In a prize crane's winch a small coil spring pushes a sensing lever up, and this part holds the spring's lower end on the upright steel plate behind it. The plate offers two tapped M3 holes, one 7.5 mm above the other; measured from the lower hole, the spring's end lies 9.5 mm to the left and 0.5 mm higher, and its upright axis stands 4.75 mm in front of the plate. The spring is 5 mm outside and 4.2 mm inside, presses with 2 N and must not walk off as the lever rocks through 10°, in a dry cabinet, on 300 units a year.

2 N asks for almost no strength, so the work is in placing and holding the spring. One piece of 1.5 mm DC01 steel, laser cut, folded once and zinc plated, does both without tooling.

A foot of 10 × 20 mm lies flat on the plate, with two 3.4 mm holes for the screws. From it an arm 9 mm deep turns forward and ends 8.5 mm from the plate, which carries it past the far side of the spring. The spring stands on the arm's upper edge.

That edge is only 1.5 mm wide, so it needs something to keep the spring central. A tongue 3 mm wide and 3 mm high rises from it into the coils. Its diagonal is 3.4 mm, which leaves 0.8 mm of play in the 4.2 mm bore, so the spring can tilt with the lever but can't slip off. The tongue's corners are rounded 1 mm to lead the spring on.

The model, in build123d:

```python
"""Spring seat, placed as in the winch: x right, y back, z up.

The plate's front face is y = 43, and its lower screw hole lies at x = -45, z = 32.5.
"""

import math
from build123d import *

SHEET, BEND_R = 1.5, 1  # the plate behind is as thick: tapped M3 it has three turns, which strip at 2 kN, so the screws take 0.5 N m
CLEAR_M3 = 3.4
REAR_Y = 43
SEAT_SCREWS = [(-45, 32.5), (-45, 40)]
LEVER_Y = 37.5
SLACK_SPRING_X, SLACK_SPRING_Z = -54.5, (33, 45.5)
TONGUE_W, TONGUE_L = 3, 3  # reaches into the spring's lower end


def polar(r, angle, about=(0, 0)):
    return about[0] + r * math.cos(math.radians(angle)), about[1] + r * math.sin(math.radians(angle))


def heading(a, b):
    return math.degrees(math.atan2(b[1] - a[1], b[0] - a[0]))


def level(z):
    """Sketch plane (x, y) that faces up."""
    return Plane.XY.offset(z)


def front(y):
    """Sketch plane (x, z) that faces the front."""
    return Plane.XZ.offset(-y)


def side(x):
    """Sketch plane (y, z) that faces right."""
    return Plane.YZ.offset(x)


def outline(plane, corners):
    """A sketch through corners (u, v), or (u, v, radius) where one is rounded."""
    if sum(a[0] * b[1] - a[1] * b[0] for a, b in zip(corners, corners[1:] + corners[:1])) < 0:
        corners = corners[::-1]
    turns = []
    for before, corner, after in zip(corners[-1:] + corners, corners, corners[1:] + corners[:1]):
        at, radius = Vector(corner[:2]), sum(corner[2:])
        a, b = (Vector(before[:2]) - at).normalized(), (Vector(after[:2]) - at).normalized()
        half = math.radians(a.get_angle(b)) / 2
        run = radius / math.tan(half)
        turns.append((at + a * run, at + (a + b).normalized() * radius * (1 / math.sin(half) - 1), at + b * run) if radius else (at, at, at))
    edges = []
    for (start, middle, end), following in zip(turns, turns[1:] + turns[:1]):
        if (end - start).length > 1e-6:
            edges.append(Edge.make_three_point_arc(start, middle, end))
        if (following[0] - end).length > 1e-6:
            edges.append(Edge.make_line(end, following[0]))
    return plane * Face(Wire(edges))


def folded(plane, path, thickness=SHEET, radius=BEND_R):
    """The section of a bent sheet: one face follows the path, and the metal lies to its left."""
    ways = [heading(a, b) for a, b in zip(path, path[1:])]
    right, left = [], []
    for point, into, out in zip(path, ways[:1] + ways, ways + ways[-1:]):
        turn = (out - into + 180) % 360 - 180
        radii = (0, 0) if abs(turn) < 1e-6 else (radius + thickness, radius) if turn > 0 else (radius, radius + thickness)
        right.append((*point, radii[0]))
        left.append((*polar(thickness / math.cos(math.radians(turn / 2)), into + turn / 2 + 90, point), radii[1]))
    return outline(plane, right + left[::-1])


def span(middle, width):
    return middle - width / 2, middle + width / 2


def holes(plane, points, d, depth=SHEET, point=False):
    """Holes from a face inward; point leaves the drill's cone."""
    tip = d / 2 / math.tan(math.radians(59)) if point else 0
    sunk(plane, points, [(d / 2, 0), (d / 2, depth), (0, depth + tip)])


def sunk(plane, points, profile):
    """Stepped or countersunk holes from a face inward, by their (radius, depth) profile."""
    tool = Solid.revolve(outline(Plane.XZ, [(0, 0), *[(r, -depth) for r, depth in profile]]), 360, Axis.Z)
    add([plane.location * Location(at) * tool for at in points], mode=Mode.SUBTRACT)


left, top, low = SLACK_SPRING_X - SHEET / 2, SLACK_SPRING_Z[0], SLACK_SPRING_Z[0] - 9
(x, _), (_, z) = SEAT_SCREWS
a, b = span(LEVER_Y + SHEET / 2, TONGUE_W)
with BuildPart() as part:
    extrude(folded(level(low), [(x, REAR_Y), (left, REAR_Y), (left, REAR_Y - 8.5)]), top - low)
    extrude(outline(front(REAR_Y), [(x - 5, low), (x + 5, low, 2), (x + 5, z + 4, 2), (x - 5, z + 4, 2)]), SHEET)
    extrude(outline(side(left), [(a, top), (b, top), (b, top + TONGUE_L, 1), (a, top + TONGUE_L, 1)]), SHEET)
    holes(front(REAR_Y - SHEET), SEAT_SCREWS, CLEAR_M3)

result = part.part
```
